Two of these guides lie on a spring coiler's upright wall, swing about a point on the wire's axis, and each lead a slide that bends it. Measured outward from there and off the guide's axis, M12 screws clamp it through wall slots at radii of 230 and 380 mm; the slide, 91.9 mm wide, 23.9 mm thick and 215 mm long, moves its nose from 80 to 170 mm, with a 16 mm stop pin at 250; keepers take M8 screws at 162, 210 and 258, 59 off the axis, and a motor bracket, from 272 outward and 39 mm off the wall, takes M10 screws at 300 and 382 and 10 mm dowels at 322.5, all 61 off. The two guides' axes close to 52.6°, hard scale falls on everything, the slide needs grease, and the stop bears 19 kN (17.2 N m × 2π × 0.9/5 mm); 80 guides are needed a year.

Grey iron GJL-300 makes a good slideway, and continuous-cast bar needs no pattern at 80 a year. The guide is milled from it; sole, way and lands are ground.

The way is 92 mm wide and 24 mm deep, 0.05 mm a side over the slide, on a 15 mm floor that holds the stop pin. The grinding wheel leaves a radius in its floor corners, drawn as 0.5 mm, which is the limit, and with 0.05 mm of play a square-edged slide would ride on anything over 0.17 mm. The slide's model still has square edges, so its designer is asked for a 1 mm bevel on the two long back ones before the pair is made; that clears the radius even where the slide lies against floor and wall. Four ears, 16 mm thick, put the M12 screws on the wall slots' radii.

The body is 144 mm wide but tapers to 100 mm at the nose. A square corner there would stand 28.6° off the axis, and two guides at 52.6° leave each only 26.3°.

A groove across the floor at 181 mm takes a felt strip that wipes scale off the slide's back. This groove and the grease grooves, from 195 to 272 mm, stay under the slide over its whole travel. The bracket's screws go in from below with sunk heads, because the sole lies on the wall.

The part in build123d (millimetres):

```python
"""Point guide."""

import math
from build123d import *

def grid(us, vs):
    return [(u, v) for u in us for v in vs]


def both(size, about=0):
    return (about - size, about + size)


PITCH = {4: 0.7, 5: 0.8, 6: 1, 8: 1.25, 10: 1.5, 12: 1.75, 16: 2, 20: 2.5, 24: 3}
CORE = {4: 3.3, 5: 4.2, 6: 5, 8: 6.8, 10: 8.5, 12: 10.2, 16: 14, 20: 17.5, 24: 21}
CLEAR = {4: 4.5, 5: 5.5, 6: 6.6, 8: 9, 10: 11, 12: 13.5, 16: 17.5, 20: 22}
SINK = {4: 8, 5: 10, 6: 11, 8: 15, 10: 18, 12: 20, 16: 26, 20: 33}
ROOT = 0.5  # the largest radius that the grinding wheel may leave in the way's floor corners; the slide's two long back edges need a bevel of 1
OIL_WAY, OIL_PORT, OIL_GROOVE = 4, (6, 8), (5, 1)  # drilled passage; a port's thread and its depth; a groove's width and depth
WAY_HALF = 72
WAY_FLOOR = 15
WAY_TOP = 39
RAM_WING = 46
WIPER = (90, 8, 6)
WIPER_SEAT = 5
ARCS = ((230, 66), (380, 73))
EAR_Y, EAR_T = 86, 16
EARS = [(math.sqrt(radius ** 2 - EAR_Y ** 2), y) for radius, _ in ARCS for y in both(EAR_Y)]
POINT_GUIDE_X = (132, 395)
POINT_KEEPER_X = (149, 271)
POINT_KEEPER_SCREWS = grid((162, 210, 258), [59])
STOP_PIN_X = 250
STOP_PIN_D = 16
BRACKET_SCREWS = grid((300, 382), both(61))
BRACKET_DOWELS = grid([322.5], both(61))
POINT_GROOVE = grid((272, 195), both(38))  # the grease comes in at its start
POINT_WIPER_X = 181
HIGH = (Align.CENTER, Align.CENTER, Align.MAX)
CUT = Mode.SUBTRACT
FACING = {"+Z": (0, 0, 0), "-Z": (180, 0, 0), "+X": (0, 90, 0), "-X": (0, -90, 0), "+Y": (-90, 0, 0), "-Y": (90, 0, 0)}


def on(side, level, points=((0, 0),)):
    """Places on the face that looks toward side; the points give the other two coordinates in the order x, y, z."""
    k = "XYZ".index(side[1])
    return [Location((*p[:k], level, *p[k:]), FACING[side]) for p in points]


def middle(span):
    return (span[0] + span[1]) / 2


def channel(sides, zs, span, along):
    """A slot from its floor up, with a radius in both corners."""
    prism([(sides[0], zs[1]), (sides[0], zs[0], ROOT), (sides[1], zs[0], ROOT), (sides[1], zs[1])], span, along, CUT)


def prism(points, span, along="Z", mode=Mode.ADD):
    """An outline of corners (u, v) or (u, v, radius), extruded over a span of the axis."""
    plane = {"X": Plane.YZ.offset(min(span)), "Y": Plane.XZ.offset(-max(span)), "Z": Plane.XY.offset(min(span))}[along]
    extrude(outline_on(plane, points), abs(span[1] - span[0]), dir=plane.z_dir, mode=mode)


def outline_on(plane, points):
    with BuildSketch(plane) as outline:
        Polygon(*[p[:2] for p in points], align=None)
        for p in points:
            if len(p) > 2:
                fillet(outline.vertices().sort_by_distance((p[0], p[1], 0))[0], p[2])
    return outline.sketch


def bored(places, d, depth):
    with Locations(*places):
        Cylinder(d / 2, depth, align=HIGH, mode=CUT)


def tapped(places, size, depth):
    """Blind threads, drilled three pitches deeper."""
    bored(places, CORE[size], depth + 3 * PITCH[size])
    bored(places, size, depth)


def oil_port(places, depth):
    """The thread for an elbow or a nipple, and the passage that goes on from it."""
    tapped(places, *OIL_PORT)
    bored(places, OIL_WAY, depth)


def oil_groove(plane, path):
    with BuildSketch(plane) as groove:
        for a, b in zip(path, path[1:]):
            SlotCenterPoint((middle((a[0], b[0])), middle((a[1], b[1]))), b, OIL_GROOVE[0])
    extrude(groove.sketch, OIL_GROOVE[1], both=True, mode=CUT)


def sunk(size):
    return size + 0.5


def counterbored(places, size, through, depth=None):
    bored(places, CLEAR[size], through)
    bored(places, SINK[size], depth or sunk(size))


POINT_WIPER = Pos(POINT_WIPER_X, 0, WAY_FLOOR - WIPER_SEAT) * Rot(0, 0, 90)


def wiper_strip(place, mode):
    with BuildSketch(Plane(place)) as strip:
        SlotOverall(*WIPER[:2])
    extrude(strip.sketch, WIPER[2], mode=mode)


(nose, end), inlet = POINT_GUIDE_X, POINT_GROOVE[0]
ears = [corner for x, _ in EARS[::2] for corner in ((x - 17, WAY_HALF, 6.5), (x - 17, EAR_Y + 15, 12), (x + 17, EAR_Y + 15, 12), (x + 17, WAY_HALF, 6.5))]
with BuildPart() as guide:
    for more, top in (([], WAY_TOP), (ears, EAR_T)):
        half = [(nose, RAM_WING + 4), (POINT_KEEPER_X[0], WAY_HALF), *more, (end, WAY_HALF)]
        prism([(x, -y, *radius) for x, y, *radius in half] + half[::-1], (0, top))
    channel(both(RAM_WING), (WAY_FLOOR, WAY_TOP), POINT_GUIDE_X, "X")
    bored(on("+Z", EAR_T, EARS), CLEAR[12], EAR_T)
    tapped(on("+Z", WAY_TOP, [(x, side * y) for x, y in POINT_KEEPER_SCREWS for side in both(1)]), 8, 16)
    counterbored(on("-Z", 0, BRACKET_SCREWS), 10, WAY_TOP)
    bored(on("+Z", WAY_TOP, BRACKET_DOWELS), 10, WAY_TOP)  # H7, reamed on into the motor bracket with both screwed together
    bored(on("+Z", WAY_FLOOR, [(STOP_PIN_X, 0)]), STOP_PIN_D, WAY_FLOOR)
    oil_groove(Plane.XY.offset(WAY_FLOOR), POINT_GROOVE)
    wiper_strip(POINT_WIPER, CUT)
    bored(on("+Z", WAY_FLOOR, [inlet]), OIL_WAY - 1, WAY_FLOOR / 2)
    oil_port(on("-Y", -WAY_HALF, [(inlet[0], WAY_FLOOR / 2)]), WAY_HALF + inlet[1] + 2)

result = guide.part
```
